On a cargo drone, a satellite receiver with a built-in compass stands on two masts above the body. Heights are from the deck's top face.
- The receiver is 14 mm high and weighs 35 g. It must sit above the battery packs, whose tops are at 69 mm, and under a cover whose inside is at 97.7 mm.
- An M4 x 10 screw holds each end: through the 1.5 mm deck below, and through the receiver's 4 mm floor above.
- A radio's case stands 6 mm from one mast's axis.
- The rotors shake the body at 48 Hz, and their blades at 97 Hz.
- Nothing magnetic near the compass.
- 200 a year.

At 76 mm long, the mast puts the receiver between 76 and 90 mm: 7 mm above the packs and nearly 8 mm below the cover.

The compass rules out ordinary steel, so it is 6061-T6. Bright 8 mm bar needs no turning on its outside, only facing, 0.5 mm chamfers and a thread at each end. It leaves 2 mm to the radio's case.

Stiffness decides whether 8 mm is enough. As a cantilever one mast gives 3 x 69,000 x 201 / 76³ = 95 N/mm. With half the receiver and part of its own weight, 20 g, it rings near 350 Hz on a stiff deck, far above both the rotors' and the blades' beat.

The 1.5 mm deck isn't stiff, though. Even if it were held up on an 80 mm circle round the mast, it would resist tilting with only about 69,000 x 1.5³ / 1.4 = 166,000 N mm/rad, or 166,000 / 76² = 29 N/mm at the mast's top. In series with the mast that leaves 22 N/mm and near 170 Hz, and a window in the deck, 12 mm from the mast's axis, takes off more. So 8 mm is enough for the mast itself, but the receiver's margin over the blades' 97 Hz is still open. Tap the receiver on the finished deck before the first flight: if it rings below 140 Hz, stiffen the deck under the masts. A thicker mast would gain little.

The M4 threads are 10 mm deep. The lower screw enters 8.5 mm and the upper one 6 mm, so neither reaches the bottom before it clamps.

CAD program (build123d, mm):

```python
"""Antenna mast."""

import functools
import math
from build123d import *

CHAMFER = 0.5
PITCH = {3: 0.5, 4: 0.7, 5: 0.8, 6: 1}
DRILL_POINT = 140
MAST_D = 8
MAST_L = 76


def half_section(outside, inside=None):
    """The section of a turned piece from its outside and its bore, both (r, z) with z rising."""
    inside = inside or [(0, outside[0][1]), (0, outside[-1][1])]
    points = [*outside, *inside[::-1]]
    points = [p for p, q in zip(points, points[1:] + points[:1]) if p != q]
    return Face(Wire.make_polygon([(r, 0, z) for r, z in points]))


def rod(d, z0, z1, c=CHAMFER):
    """A chamfered outside diameter."""
    return [(d / 2 - c, z0), (d / 2, z0 + c), (d / 2, z1 - c), (d / 2 - c, z1)]


def drill_depth(d, depth):
    return depth + 3 * PITCH[d]


@functools.cache
def tapped(d, depth):
    """A blind tapped hole from z = 0 down: the thread, three pitches of core hole and the drill's point."""
    core, end = (d - PITCH[d]) / 2, -drill_depth(d, depth)
    point = core / math.tan(math.radians(DRILL_POINT / 2))
    return Solid.revolve(half_section([(0, end - point), (core, end), (core, -depth), (d / 2, -depth), (d / 2, 0)]), 360, Axis.Z)


def tapped_both_ends(d, depth, length):
    return [tapped(d, depth).moved(Pos(0, 0, length)), tapped(d, depth).moved(Rot(180, 0, 0))]


POST_THREAD = {3: 8, 4: 10, 5: 11}
MAST = rod(MAST_D, 0, MAST_L)

with BuildPart() as mast:
    revolve(half_section(MAST), Axis.Z)
    add(tapped_both_ends(4, POST_THREAD[4], MAST_L), mode=Mode.SUBTRACT)

result = mast.part
```
